Each front wheel of a small cart steers 28° either way about an upright pin fixed in an acetal arm. The arm is 12 mm thick with a 4.00 mm reamed hole, and its top face is the datum. The wheel's fork has two acetal plates, each 3 mm thick with a 3.00 mm hole: one has its underside 8.0 mm above the datum, the other its top face 12.1 mm below it. The wheel's shock load pushes the plates sideways in opposite directions with 26 N each. When the cart runs on its back, the upper plate also presses toward the arm with 36 N. Dry floor with dust; 20 pins a year.

The pin stays still in the arm and the plates turn on it, so it needs a tight middle and two smooth ends. I turn it from 303 stainless, which cuts well and won't rust against dry acetal.

The seat is 4.06 mm in a 4.00 mm hole, a press fit, and 11.8 mm long so that it stays inside the arm. Above it a 7 mm body stops the pin at the right depth and carries the upper plate. It is 7.9 mm high, leaving 0.1 mm of play, and its ring of 31 mm² takes the 36 N at about 1.2 MPa.

Both journals are 2.96 mm for a running fit and reach 2.5 mm into their plates. Their end chamfers leave 2.2 mm of that to bear, so the pressure is 26 / (2.96 × 2.2) = 4.0 MPa. Bending is about 14 MPa where the lower journal meets the seat. It is highest where the seat meets the body, 9.1 mm below the middle of the upper plate's bearing: 26 × 9.1 / (π × 4.06³ / 32) = 36 MPa, and 303 yields only above 200 MPa. Chamfers of 0.3 mm lead the pin into arm and plates.

CAD program (OpenSCAD, mm):

```openscad
// Kingpin. The origin is on the shoulder that stands on the front arm

$fn = 96;

TYRE_BORE = 54.6;  // an O-ring JIS B 2401 P53 (52.6 x 5.7), drawn as it sits: stretched by 4 %
TYRE_CORD = 5.7;
AXLE_Z = TYRE_BORE / 2 + TYRE_CORD;
AXLE_RISE = 11;  // axles above the frame; the motor dips into the frame's window
FIT = 0.04;  // play of a slip or running fit, taken off the shaft
END_PLAY = 0.1;
LEAD_IN = 0.3;
ACETAL_GRIP = 0.06;  // interference of a pin or bearing in acetal
FRAME_TOP = AXLE_Z - AXLE_RISE;
ARM_T = 12;
ARM_TOP = FRAME_TOP + ARM_T;
PLATE_Z = FRAME_TOP + 20;  // underside of the steering plate
JOURNAL_D = 3;
JOURNAL_L = 2.6;
KINGPIN_BODY_D = 7;
KINGPIN_SEAT_D = 4;
KINGPIN_GRIP = ACETAL_GRIP;  // the knuckle's fork closes over pin and arm, so the pin can't creep out
KINGPIN_BODY_L = PLATE_Z - END_PLAY - ARM_TOP;
KINGPIN_SEAT_L = ARM_T - 0.2;

module pin() {
    body_r = KINGPIN_BODY_D / 2;
    journal_r = (JOURNAL_D - FIT) / 2;
    seat_r = (KINGPIN_SEAT_D + KINGPIN_GRIP) / 2;
    top = KINGPIN_BODY_L + JOURNAL_L;
    bottom = -ARM_T - JOURNAL_L;

    rotate_extrude()
        polygon([
            [0, bottom],
            [journal_r - LEAD_IN, bottom],
            [journal_r, bottom + LEAD_IN],
            [journal_r, -KINGPIN_SEAT_L],
            [seat_r - LEAD_IN, -KINGPIN_SEAT_L],
            [seat_r, -KINGPIN_SEAT_L + LEAD_IN],
            [seat_r, 0],
            [body_r, 0],
            [body_r, KINGPIN_BODY_L],
            [journal_r, KINGPIN_BODY_L],
            [journal_r, top - LEAD_IN],
            [journal_r - LEAD_IN, top],
            [0, top]
        ]);
}

pin();
```
